After a 9 mm toothed belt has been slipped sideways onto its pulley, something must stop it from wandering off again and also hold the pulley on its shaft. The pulley's open end is a flat face, 37 mm across, with a 14 mm bore; the shaft ends 0.5 mm inside that face and has an M5 thread for a button-head screw. The belt's back lies on a diameter of 40.5 mm. A sloping cover leaves 7.8 mm in front of the face, of which the screw head takes 2.8; the free diameter falls from 56 mm at the face to 34 mm at the far end. The drive turns at up to 3,200 rpm. Four a robot makes 1,200 a year.

One flat disc does both jobs, as the belt's outer flange and as the screw's washer. It is laser-cut from DC01 sheet and zinc plated against rust.

Its diameter is 42 mm, so the rim stands about 0.8 mm above the belt's back and still clears the sloping cover by about 2 mm. The thickness of 2.5 mm bridges the 14 mm bore under the screw head. Because the shaft ends 0.5 mm inside the face, the disc presses on the pulley and not on the shaft.

The hole is 5.5 mm, plain clearance for M5: the disc only guides the belt's edge, so a quarter of a millimetre off centre does no harm. Disc and screw head together take 5.3 of the 7.8 mm under the cover.

CAD program (CadQuery, mm):

```python
"""Pulley disc."""

import cadquery as cq

CLEARANCE = {3: 3.4, 4: 4.5, 5: 5.5, 6: 6.6, 8: 9, 10: 11, 12: 13.5}
PULLEY_FLANGE = 42
DISC = 2.5

result = (
    cq.Workplane("XY")
    .circle(PULLEY_FLANGE / 2)
    .circle(CLEARANCE[5] / 2)
    .extrude(DISC)
)
```
